In a sputter coater the glow must burn only on the gold, not on the live metal round it. This earthed screen prevents it by keeping 1.5 to 3 mm from the live ring at the head's end, too narrow a gap for a discharge in argon at 0.1 to 0.3 mbar. It hangs from an aluminium plate with a rim 72 mm across; the rim's underside is the datum. Below the rim the plate has a male thread M70 x 0.75, from 1.2 to 5 mm down. The live head ends 29 mm down in this clamp ring, 65 mm across and 56 mm in bore, which holds the gold foil; the rest of the head is no wider. Specimens lie below, out to 26.4 mm from the axis, and must see the gold. The user removes the screen by hand to change the foil. It works in vacuum and plasma; 200 a year.

The screen is itself an electrode, so it must be bare metal, with no coating to insulate it. I turn it from 6061 tube, thread and seat in one chucking so that it hangs true to the live head.

Outside it matches the rim's 72 mm. A 1.4 mm wall leaves 69.2 mm inside, 2.1 mm from the clamp ring. It is 32 mm long and ends in an inward lip 1 mm thick, whose upper face is 2 mm below the clamp ring. The lip's mouth is 55 mm, so it hides the 56 mm clamp ring from the glow and still clears the outermost specimen's line to the gold.

The M70 x 0.75 thread leaves 1 mm of wall behind it, and the top edge screws up against the rim. Aluminium on aluminium can gall in a fine thread, so it is burnished with dry molybdenum disulphide, which gives off no vapour.

CAD program (CadQuery, mm):

```python
"""Shield. Its lower edge is z = 0; its top edge, z = 32, bears on the rim's underside."""

import cadquery as cq

SHIELD_D = 72
SHIELD_H = 33
SHIELD_WALL = 1.4
SHIELD_THREAD = 70
HEAD_RIM = 1
SHIELD_MOUTH, SHIELD_LIP = 55, 1  # the lip hides the target ring from the glow, across a dark space of 2
HEAD_PLATE_T = 6

length = SHIELD_H - HEAD_RIM

result = (
    cq.Workplane("XY")
    .circle(SHIELD_D / 2)
    .extrude(length)
    .faces(">Z")
    .workplane()
    .hole(SHIELD_D - 2 * SHIELD_WALL, length - SHIELD_LIP)
    .faces(">Z")
    .workplane()
    .hole(SHIELD_THREAD, HEAD_PLATE_T)
    .faces(">Z")
    .workplane()
    .hole(SHIELD_MOUTH)
)
```
